We need the rotor of a small pump that drives and filters a pool robot.

- Duty: 3.8 m³/h of pool water at 3,000 rpm, clockwise seen from above, for at most 48 mN m. The drive can give 200 mN m in a stall.
- Casing, with z up from its underside in mm: floor at z = 2.2, inlet 34 across from below, nearest wall at 32 radius, roof at z = 22.
- Shaft: 5.95 across, with one flat 2.2 from the axis that begins at z = -3 and leaves a ledge there. At z = 7 it steps down to an M4 thread with a 9 mm washer and a lock nut.
- Leaves, hair and grit get through now and then.
- It must come off with a spanner.
- 50,000 a year.

Debris gets this far, so the blades are open on the inlet side, where hair and grit can be picked out once the rotor is off. Injection moulding makes blades, plate and hub in one shot, and 30% glass in the PP keeps the flat from rounding.

The rotor is 58 mm across, 3 mm clear of the nearest wall. Five blades, 5 mm high, hang from a 2 mm back plate and run 1 mm above the floor. They start at the inlet's 17 mm radius and sweep backward, from 32° at the eye to 12.5° at the tip. Flow and torque, estimated at 43 mN m, are to be tested.

The hub runs from z = -3 to 7, so it rests on the ledge where the flat begins and ends level with the shaft's step. The nut then clamps without crushing it. The flat is about 2 mm wide each side of its middle and 10 mm long. In a 200 mN m stall its edge pressure is 3 × 200 / (2² × 10) = 15 MPa.

CAD program (build123d, mm):

```python
"""Impeller."""

from functools import cache
from math import cos, radians, sin, tan
from build123d import *

HEAD_WALL = 2.2
IMPELLER_R, EYE_R, BLADES, BLADE_H, TIP_GAP, IMPELLER_HUB = 29, 17, 5, 5, 1, (-3, 7)
BLADE_SPINE = [(EYE_R, 0), (23.3, 32), (27.8, 61)]  # radius, angle: 32 degrees at the eye and 12.5 at the tip
SEAL_TRACK = 5.95  # the shaft's diameter in the hub, h11
SHAFT_FLAT = 2.2
CUT = Mode.SUBTRACT


def outline(corners):
    """A closed outline through corners (x, y) or (x, y, radius)."""
    points, ends, edges = [Vector(*c[:2]) for c in corners], [], []
    for i, p in enumerate(points):
        r = corners[i][2] if len(corners[i]) > 2 else 0
        a, b = (points[i - 1] - p).normalized(), (points[(i + 1) % len(points)] - p).normalized()
        half = radians(a.get_angle(b)) / 2
        ends.append((p + a * (r / tan(half)), p + (a + b).normalized() * (r / sin(half) - r), p + b * (r / tan(half))) if r else (p,))
    for here, there in zip(ends, ends[1:] + ends[:1]):
        edges += [Edge.make_three_point_arc(*here)] if len(here) > 1 else []
        edges.append(Edge.make_line(here[-1], there[0]))
    return Wire(edges)


def inset(corners, by):
    """The corners of an outline that lies further in."""
    points, moved = [Vector(*c[:2]) for c in corners], []
    hand = 1 if sum(p.cross(q).Z for p, q in zip(points, points[1:] + points[:1])) > 0 else -1
    for i, p in enumerate(points):
        a, b = (p - points[i - 1]).normalized(), (points[(i + 1) % len(points)] - p).normalized()
        q = p + Vector(-a.Y - b.Y, a.X + b.X) * (hand * by / (1 + a.dot(b)))
        r = corners[i][2] if len(corners[i]) > 2 else 0
        moved.append((q.X, q.Y, r and max(r - by * (1 if hand * a.cross(b).Z > 0 else -1), 0.3)))
    return moved


def rect(w, l, r=0, at=(0, 0)):
    return [(at[0] + sx * w / 2, at[1] + sy * l / 2, r) for sx, sy in ((-1, -1), (1, -1), (1, 1), (-1, 1))]


def span(x0, x1, y0, y1, r=0):
    return rect(abs(x1 - x0), abs(y1 - y0), r, ((x0 + x1) / 2, (y0 + y1) / 2))


def prism(corners, z0, z1, draft=0, plane=Plane.XY):
    """The outline at z0, carried to z1 and leaning in on the way by the draft."""
    start = plane.offset(z0) * outline(corners)
    if not draft:
        return Solid.extrude(Face(start), plane.z_dir * (z1 - z0))
    return Solid.make_loft([start, plane.offset(z1) * outline(inset(corners, abs(z1 - z0) * tan(radians(draft))))], ruled=True)


def post(d, z0, z1, at=(0, 0), draft=0, plane=Plane.XY):
    """A round boss or hole of diameter d at z0, narrowing toward z1 by the draft."""
    foot = Plane(plane.from_local_coords((*at, z0)), plane.x_dir, plane.z_dir * (1 if z1 > z0 else -1))
    high = abs(z1 - z0)
    return Solid.make_cone(d / 2, d / 2 - high * tan(radians(draft)), high, foot) if draft else Solid.make_cylinder(d / 2, high, foot)


def polar(r, angle):
    return r * cos(radians(angle)), r * sin(radians(angle))


PLATE_Z = HEAD_WALL + TIP_GAP + BLADE_H  # the underside of the impeller's back plate


@cache
def make_impeller():
    """On the shaft's axis, with z up from the casing's underside. It turns clockwise, seen from above."""
    low, top = IMPELLER_HUB
    with BuildPart() as impeller:
        with BuildSketch(Plane.XZ):
            Polygon((0, low), (5.2, low), (5.4, top - 3), (8.8, top - 1.6), (10.8, PLATE_Z), (IMPELLER_R, PLATE_Z), (IMPELLER_R, PLATE_Z + 2), (9.3, PLATE_Z + 2), (7.2, top), (0, top), align=None)
        revolve()
        spine = [polar(*p) for p in BLADE_SPINE]
        sections = [Face(Pos(0, 0, z) * Wire([Edge.make_three_point_arc(*spine)]).offset_2d(half)) for z, half in ((PLATE_Z + 0.5, 0.9), (PLATE_Z - BLADE_H, 0.8))]
        blade = loft(sections, ruled=True, mode=Mode.PRIVATE)
        with PolarLocations(0, BLADES):
            add(blade)
        add(post(SEAL_TRACK + 0.05, low, top) & prism(span(-9, SHAFT_FLAT + 0.03, -9, 9), low, top), mode=CUT)
    return impeller.part


result = make_impeller()
```
